Behind a robot's tool flange sits a short housing that turns with the last joint and shelters a circuit board and a coil of spare harness.

Datum: the last joint's output face, distances toward the tool, angles from the tool's locating pin, anticlockwise seen from the joint.
- Joint: pilot Ø29.97, 2.5 proud; six M3 screws on Ø64 from 15°, reaching 5.5 mm past the face; Ø4 dowel at radius 21, 200°, 6.2 proud. The joint's own housing is Ø78.
- Tool flange: plug Ø69.97, from 18 to 34 mm, pushed in from the tool's side, with four radial M3 threads at 25 mm, from 45°, and a 67 × 1.5 O-ring at 21 mm that seals against the housing's bore. It needs an end stop.
- Outlet socket: M8 × 0.5, collar Ø10, radial at 90°, 12.5 mm from the face.
- Free room for the harness: at least Ø66 × 10 mm.
- 5 kg tool load, 36 N m peak; IP54.
- Quantity: 1,000 a year.

Nearly every surface is round about one axis, so I turn the housing from thick 6061-T6 tube, which keeps pilot and plug bore concentric, then drill and tap it.

The outside is Ø77, just inside the joint's Ø78. The roof is 7 mm thick, so the six screws engage their full 5.5 mm. Below it the bore is Ø68 and gives the harness 11 mm of height. At 18 mm it opens to Ø70 for the plug, and the 1 mm ledge is the plug's stop.

That leaves a 3.5 mm wall. An M3 countersink takes 1.85 mm of it, and the screw heads lie flush. At the 36 N m peak each of the four screws carries 36 / 0.035 / 4 = 257 N. A flat Ø11 spot gives the outlet's collar a seat on the round wall.

The O-ring slides past the four screw holes on its way in. Sharp edges there could cut it and so spoil the IP54 seal, so I round them by 0.3 mm where the holes meet the plug bore. The rounding ends 25 − 1.7 − 0.3 = 23 mm from the face, clear of the ring at 21 mm.

CAD program (build123d, mm):

```python
"""Tool housing. z = 0 is the last joint's output face and the tool lies toward -z; x points to the tool's locating pin."""

import math
from dataclasses import dataclass
from build123d import *

DOWEL_D = 4
DOWEL_PLAY = 0.1
SEAM_EDGE = 1.5  # bright chamfer on the housing's rim, next to the joint
FLANGE_T = 4  # output flange, and the seam band on its rim
LEAD_IN = 0.5
CUP_FLOOR = 2
BOARD_T = 1.6
READER_POST, BOARD_POST = 5, 6
MOTOR_RING_H, OUTPUT_RING_T, RING_LIP, RING_GAP = 4, 3, 1, 0.5  # each encoder ring seats by its lip on the end of its shaft or tube
CARRIER_H = 6
NOTCH_DEPTH = 8
NOTCH_FLOOR = 2
TOOL_L = 34
TOOL_BORE, TOOL_ROOF, TOOL_PLUG = 70, 7, 16
TOOL_SCREW_Z = -25
TOOL_SCREW_ROUND = 0.3  # on the screw holes' edges in the plug bore, which the O-ring slides past
TOOL_CLOCK = 20  # the last joint's output flange from the pin hole, degrees
TOOL_SOCKET_Z, TOOL_SOCKET_FACE = -12.5, 37.5
CLEAR = {2.5: 2.9, 3: 3.4, 4: 4.5, 5: 5.5, 6: 6.6, 8: 9}
SINK = {2.5: 6, 3: 7.1, 5: 12}  # countersinks for ISO 10642
UP = (Align.CENTER, Align.CENTER, Align.MIN)


@dataclass(eq=False)
class Size:
    """One size of joint. z runs along its axis from the output face toward the cap, x along its branch."""
    name: str
    barrel: float  # outside diameter
    axis_z: float  # output face to the branch's axis
    branch: float  # joint axis to the branch's face
    top: float  # top edge of the cap
    seam: tuple  # the cap's seam: height on the axis, slant
    posts: tuple  # cap screws: radius, then (angle, length of the post) for each
    wall: float
    cap_wall: float
    branch_t: float
    branch_bore: float
    pilot: float  # of the output flange
    arm_bolts: tuple  # thread, circle, length
    gear: tuple  # frame size, outside diameter, flange thickness, length of the output ring, length
    out_bolts: tuple  # thread, circle, count, length
    first_bolt: float  # its angle on the output flange
    ports: tuple  # in the housing, over these screws: angle of the first, half its arc, width
    dowel: tuple  # in the output flange: radius, angle
    spline: tuple  # outside diameter, width
    spline_bolts: tuple
    cam_bolts: tuple
    bulkhead: float
    nose: float
    floor: float
    sleeve: float
    motor: tuple  # outside diameter, stack, end winding, air gap diameter, rotor bore, bare rim
    front_bearing: tuple
    rear_bearing: tuple
    encoder_bearing: tuple
    seal: tuple  # on the shaft
    tube_seal: tuple  # on the cable tube
    shaft_bore: float
    plate_t: float
    ties: tuple  # thread, radius, length
    tie_angles: tuple
    brake: tuple  # outside diameter, height, hub, across its flats
    stack_r: float  # circle of the brake screws and standoffs
    ring: float  # diameter of the encoder rings
    tube: tuple  # stock diameter, wall, diameter of its seats, largest interference in the flange (H7/u6), diameter of its nose
    board: tuple  # diameter, hole, cable notch from the axis, offset of the outgoing socket
    sockets: tuple  # of motor, brake and encoder on the board: x, y and the way each faces
    wires: tuple  # diameter of the power pair, the control bundle, the motor leads
    torque: tuple  # N m: lasting and peak at the joint, motor, brake
    speed: float
    idle_rpm: float  # of the motor at 48 V

    def __post_init__(self):
        self.r = self.barrel / 2
        self.bore = self.barrel - 2 * self.wall
        self.branch_d = self.barrel - 1
        self.teeth_d = 2.54 * self.gear[0]
        self.ring_top = FLANGE_T + self.gear[3]
        self.step_z = self.ring_top + self.out_bolts[0] + 1
        self.spline_top = FLANGE_T + self.gear[4]
        self.bulkhead_top = self.spline_top + self.bulkhead
        self.cam_z = self.spline_top - self.spline[1] + 0.5
        self.cup_z = self.cam_z - CUP_FLOOR - self.cam_bolts[0] - 1 - self.tube_seal[2]
        self.shaft_z = self.spline_top - 3
        self.nose_z = self.spline_top + 0.5
        self.floor_top = self.bulkhead_top + self.floor
        self.stack_z = self.floor_top + 1 + self.motor[2]
        self.plate_z = self.stack_z + self.motor[1] + self.motor[2] + 1
        self.sleeve_top = self.plate_z + 2
        self.plate_top = self.plate_z + self.plate_t
        self.brake_top = self.plate_top + self.brake[1]
        self.reader_z = self.brake_top + READER_POST
        self.reader_d = 2 * self.stack_r + 8
        self.motor_ring_z = self.reader_z - RING_GAP - MOTOR_RING_H
        self.shaft_end = self.reader_z - RING_GAP - RING_LIP
        self.carrier_z = self.reader_z + BOARD_T
        self.output_ring_z = self.carrier_z + RING_GAP
        self.encoder_bearing_z = self.output_ring_z + OUTPUT_RING_T + RING_GAP
        self.tube_end = self.encoder_bearing_z + self.encoder_bearing[2]
        self.tube_bore = self.tube[0] - 2 * self.tube[1]
        self.board_z = self.carrier_z + CARRIER_H + BOARD_POST
        self.post_top = self.top - NOTCH_DEPTH - NOTCH_FLOOR
        self.lead_r = (self.motor[0] + self.motor[3]) / 4
        self.bend = 3 * self.wires[0] + 0.6
        self.lane = (self.sleeve + self.bore) / 4  # where the harness passes the motor


SMALL_SOCKETS = ((-1.5, -27, 0), (-16, 9, 180), (12.5, -0.5, 0))
WRIST = Size("Wrist", barrel=78, axis_z=50, branch=52, top=107, seam=(74, 26), posts=(32, (0, 10), (120, 40), (240, 40)),
             wall=3.5, cap_wall=2, branch_t=7, branch_bore=30, pilot=30, arm_bolts=(5, 42, 16),
             gear=(14, 70, 2.5, 15.5, 23.5), out_bolts=(3, 64, 6, 25), first_bolt=55, ports=(30, 9, 6.35), dowel=(21, 180),
             spline=(50, 7), spline_bolts=(3, 44, 8, 10), cam_bolts=(2.5, 20.3, 4, 10),
             bulkhead=4.5, nose=37, floor=5, sleeve=55, motor=(50, 14, 4, 35, 26, 1.6),
             front_bearing=(25, 32, 4), rear_bearing=(20, 27, 4), encoder_bearing=(20, 27, 4), seal=(25, 32, 4), tube_seal=(15, 26, 7),
             shaft_bore=16, plate_t=6, ties=(4, 31, 40), tie_angles=(60, 180, 300),
             brake=(50, 12, 19.6, 18), stack_r=21, ring=28, tube=(17.462, 2.5, 15, 0.045, 13), board=(67, 14.5, 24, 10.5), sockets=SMALL_SOCKETS, wires=(3, 2.5, 2.5),
             torque=(14, 36, 0.42, 0.4), speed=200, idle_rpm=4400)


def polar(radius, angle, z=0.0):
    return radius * math.cos(math.radians(angle)), radius * math.sin(math.radians(angle)), z


def spaced(count, start=0.0):
    return [start + 360 * k / count for k in range(count)]


def chamfered(corners):
    """Corners (diameter, z) or (diameter, z, chamfer) of a closed half section, as points (radius, z)."""
    points = [Vector(c[0] / 2, c[1]) for c in corners]
    out = []
    for k, (corner, point) in enumerate(zip(corners, points)):
        near = (points[k - 1], points[(k + 1) % len(points)])
        out += [point + (other - point).normalized() * corner[2] for other in near] if len(corner) > 2 else [point]
    return [(p.X, p.Y) for p in out]


def half_section(corners):
    with BuildSketch(Plane.XZ) as section:
        Polygon(*chamfered(corners), align=None)
    return section.sketch


def countersunk(d, mouth, depth, over=0.0):
    """over: how far the cone runs on above z = 0, for a skin that slopes."""
    with BuildPart() as hole:
        revolve(half_section([(0, over), (mouth + 2 * over, over), (d, (d - mouth) / 2), (d, -depth), (0, -depth)]), Axis.Z)
    return hole.part


def radial(angle, radius, z):
    """A place on a round wall, its z pointing outward."""
    return Rot(0, 0, angle) * Pos(radius, 0, z) * Rot(0, 90, 0)


def output_bolts(s):
    return [polar(s.out_bolts[1] / 2, angle) for angle in spaced(s.out_bolts[2], s.first_bolt)]


TOOL_SOCKET = radial(90, TOOL_SOCKET_FACE, TOOL_SOCKET_Z)
TOOL_DECK = TOOL_PLUG - TOOL_L


def tool_housing_section():
    return [(WRIST.pilot, 0, LEAD_IN), (WRIST.branch_d, 0, SEAM_EDGE), (WRIST.branch_d, -TOOL_L, 0.8), (TOOL_BORE, -TOOL_L, LEAD_IN),
            (TOOL_BORE, TOOL_DECK), (TOOL_BORE - 2, TOOL_DECK), (TOOL_BORE - 2, -TOOL_ROOF), (WRIST.pilot, -TOOL_ROOF)]


with BuildPart() as housing:
    revolve(half_section(tool_housing_section()), Axis.Z)
    with Locations(Rot(0, 0, TOOL_CLOCK)):
        with Locations(*output_bolts(WRIST)):
            Hole(WRIST.out_bolts[0] / 2, TOOL_ROOF)
        with Locations(polar(*WRIST.dowel)):
            Hole((DOWEL_D + DOWEL_PLAY) / 2, TOOL_ROOF)
    with Locations(*[radial(angle, WRIST.branch_d / 2, TOOL_SCREW_Z) for angle in spaced(4, 45)]):
        add(countersunk(CLEAR[3], SINK[3], 5), mode=Mode.SUBTRACT)
    plug_bore = housing.faces().sort_by_distance((TOOL_BORE / 2, 0, TOOL_SCREW_Z))[0]
    fillet(plug_bore.inner_wires().edges(), TOOL_SCREW_ROUND)
    with Locations(TOOL_SOCKET):  # M8 x 0.5 for the tool socket
        Cylinder(11 / 2, 3, align=UP, mode=Mode.SUBTRACT)
        Hole(8 / 2, 6)

result = housing.part
```
